Steering pull and push cross a pressure bulkhead through this rod, from a linkage in the sea to a servo in the dry. Lengths run forward from the front face of the linkage's fork, at mid travel.
- Fork: tapped hole in its front face, 6 mm deep, size open up to M4, locked by a 2 mm jam nut. Its ball centre is at -12 mm.
- O-rings for a 4 mm rod occupy +9.5 to +15 mm; a 4.05 mm guide follows up to +30 mm.
- Servo yoke: back face at +39.5 mm, tapped M3, 6 mm deep.
- Travel: 4.5 mm forward, 6.8 mm aft, to the stops.
- Peak load 212 N along the rod, up to 2 mm off its axis at the yoke, with 62 N sideways at the ball when it is fully forward.
- The seals are slid on from the yoke's end.
- Wet end in sea water. 20 a year.

With the ball forward, the rod overhangs its guide by about 23 mm: 62 x 22.7 = 1,410 N mm, or 230 MPa in a 3.96 mm shank. At the last thread by the fork, 15.5 mm from the ball, an M4 root sees about 320 MPa. An M3 root would see over 700 MPa, so the fork end is M4. Cold-drawn 316 has the strength for this and stands the sea.

The other end is M3, smaller than the seals' bore, so the O-rings pass its thread without being cut. A relief groove lets the shoulder seat squarely on the yoke and carry the offset pull; the 2.3 mm neck alone would see about 410 MPa.

The M4 thread stops at +3.5 mm. Fully forward it reaches +8 mm, still 1.5 mm short of the seals. From there to the shoulder the rod is ground, so that it slides in the O-rings without wearing them. It is turned, ground and passivated.

The part in FreeCAD (millimetres):

```python
"""Push rod. M4 at the fork, where the link bends it; M3 at the yoke, which passes the O-rings without cutting them."""

import FreeCAD as App
import Part
from FreeCAD import Vector

PUSH_D = 4
PUSH_THREAD_L = 5
PUSH_IN_FORK = 6
PUSH_RUN_OUT = 3.5
FORK_FRONT = 12
YOKE_Y = 63
YOKE_BACK = -11.5


def half_section(points):
    points = [Vector(r, y, 0) for r, y in points]
    return Part.Face(Part.makePolygon(points + points[:1]))


PUSH_L = YOKE_Y + YOKE_BACK - FORK_FRONT
PUSH_RELIEF_W, PUSH_RELIEF_R, PUSH_SHANK_R = 1.2, 1.15, PUSH_D / 2 - 0.02
PUSH_END = [
    (1.1, PUSH_THREAD_L),
    (1.5, PUSH_THREAD_L - 0.4),
    (1.5, PUSH_RELIEF_W),
    (PUSH_RELIEF_R, PUSH_RELIEF_W),
    (PUSH_RELIEF_R, 0),
    (PUSH_D / 2 - 0.22, 0),
    (PUSH_SHANK_R, -0.6),
]  # y from the shoulder outward
PUSH_FORK_END = [(1.5, -PUSH_IN_FORK), (PUSH_D / 2, 0.5 - PUSH_IN_FORK), (PUSH_D / 2, PUSH_RUN_OUT)]

front = [(r, PUSH_L + y) for r, y in PUSH_END]
profile = half_section([(0, front[0][1]), *front, (PUSH_SHANK_R, PUSH_RUN_OUT), *PUSH_FORK_END[::-1], (0, -PUSH_IN_FORK)])

result = profile.revolve(Vector(0, 0, 0), Vector(0, 1, 0), 360)
Part.show(result)
```
